- Connects a vacuum chamber's side wall to the flange that its pumping line hangs on.
- Datum: the wall's inner face, 0, measured outward. The wall is 20 mm thick; its hole is cut to suit.
- The flange's back lies at 54 mm. Its bore is 400 mm and must continue unbroken into the chamber.
- A water jacket covers the wall from 20 to 31 mm and is sealed to this part. Its water, at 3 bar, touches the outside.
- Clamps need 17 mm free behind the flange.
- Loads: high vacuum inside; about 1 kN of pumping equipment, bending with 0.35 kN·m; 16 kN·m of twist if the pump seizes.
- All neighbours are 304L, welded. 12 a year.

The bore is fixed at 400 mm, so the thickness is the main choice, and I take 4 mm. Where the jacket's water presses from outside against the vacuum, hoop stress is 0.4 MPa x 204/4 = 20 MPa. A seized pump twists the tube with 16 kN·m/(2π x 202² x 4) = 16 MPa. The hanging weight adds less than 1 MPa. So 4 mm serves.

The tube is 54 mm long, from the chamber's inner face to the flange's back. That lets the vacuum weld be made flush inside, with no gap to trap gas. Between jacket and flange 23 mm stays free, more than the clamps' 17 mm.

At 12 a year I roll it from 304L strip and weld the seam. Turning it from a thick ring would waste most of the metal.

The model, in CadQuery:

```python
"""Pump port tube."""

import cadquery as cq

ISO_K = {250: (290, 12, 261), 400: (450, 17, 400)}  # ISO 1609: outside, thickness, recess
CX = 572
INSIDE_W = 812
WALL = 20
WALL_X = (CX - INSIDE_W / 2 - WALL, CX + INSIDE_W / 2 + WALL)
PUMP_PORT_X = 95
PUMP_TUBE_T = 4

inside = ISO_K[400][2]
outside = ISO_K[400][2] + 2 * PUMP_TUBE_T
height = WALL_X[0] + WALL - PUMP_PORT_X - ISO_K[400][1]

ring = cq.Workplane("XY").circle(outside / 2).circle(inside / 2).extrude(height)

result = ring
```
